- Holds a wheel gearmotor in its swing arm, and lets it be changed without taking the arm off.
- All positions are along the motor from the arm's pivot.
- Gearmotor: face at 58 mm, 25 mm in diameter over 23 mm; a 7 mm boss stands 2.5 mm proud. Two M3 threads, 17 mm apart and 4.5 mm deep.
- Arm: a 30 mm tube, open on its upper half from 32 to 57.7 mm. Its flat ears lie in the plane of the motor's axis, with pilot holes for 2.9 mm screws 19.5 mm to each side, at 51 mm.
- The wheel's hub, 11 mm in diameter, starts at 63 mm and turns.
- Loads: 1.08 N m when the motor stalls; 19 N on the wheel at 91 mm.
- Dry, dusty sites; 60 a year.

Two jobs meet here: stopping the motor from turning, and clamping it. The end wall does the first. At stall its two M3 screws carry 1.08 / 0.017 = 64 N each. I make it 2 mm thick, so that a 6 mm screw enters the 4.5 mm threads by 4 mm and doesn't bottom. A 7.4 mm hole clears the boss, and the wall ends at 60 mm, 3 mm short of the hub.

The half shell does the second. Its bore is the gearbox's own 25 mm, and its edges stop 0.4 mm above the axis plane. The screws through its 3 mm ears therefore pull it onto the gearbox before the ears can touch.

The motor is screwed to the cap first, and both slide in from the outer end, so two screws free it again. Printed PA12 suits sixty small pieces a year with no tool, and the shell's outside continues the arm's 30 mm tube.

CAD program (CadQuery, mm):

```python
"""Motor cap. The gearmotor is screwed to its end wall; its ears clamp the gearbox into the housing."""

import cadquery as cq

M3_HOLE = 3.4
HOUSING_D = 30
MOTOR_FACE = 58
END_WALL = 2
MOTOR_HOLES = 17
GEARBOX_D = 25
CAP_FROM, CAP_GAP, CAP_PLAY, EAR_X, EAR_U, EAR_T = 32, 0.4, 0.3, 19.5, 51, 3

end = MOTOR_FACE + END_WALL

ears = (
    cq.Workplane("XZ", origin=(0, CAP_GAP, EAR_U))
    .rect(2 * EAR_X + 9, 12)
    .extrude(-EAR_T)
    .edges("|Y")
    .fillet(2)
    .faces("<Y")
    .workplane(origin=(0, CAP_GAP, EAR_U))
    .rarray(2 * EAR_X, 1, 2, 1)
    .hole(M3_HOLE)
)
bore = cq.Workplane("XY", origin=(0, 0, CAP_FROM)).circle(GEARBOX_D / 2).extrude(MOTOR_FACE - CAP_FROM)
half = cq.Workplane("XY", origin=(0, CAP_GAP, CAP_FROM)).box(
    2 * HOUSING_D, HOUSING_D, end - CAP_FROM, centered=(True, False, False)
)
end_wall = (
    cq.Workplane("XY", origin=(0, 0, MOTOR_FACE))
    .circle(HOUSING_D / 2)
    .extrude(END_WALL)
    .faces(">Z")
    .chamfer(0.8)
    .faces(">Z")
    .workplane(origin=(0, 0, end))
    .hole(2 * 3.7)
    .rarray(MOTOR_HOLES, 1, 2, 1)
    .hole(M3_HOLE)
)

cap = (
    cq.Workplane("XY", origin=(0, 0, CAP_FROM + CAP_PLAY))
    .circle(HOUSING_D / 2)
    .extrude(MOTOR_FACE - CAP_FROM - CAP_PLAY)
    .union(ears)
    .cut(bore)
    .intersect(half)
    .union(end_wall)
)

result = cap
```
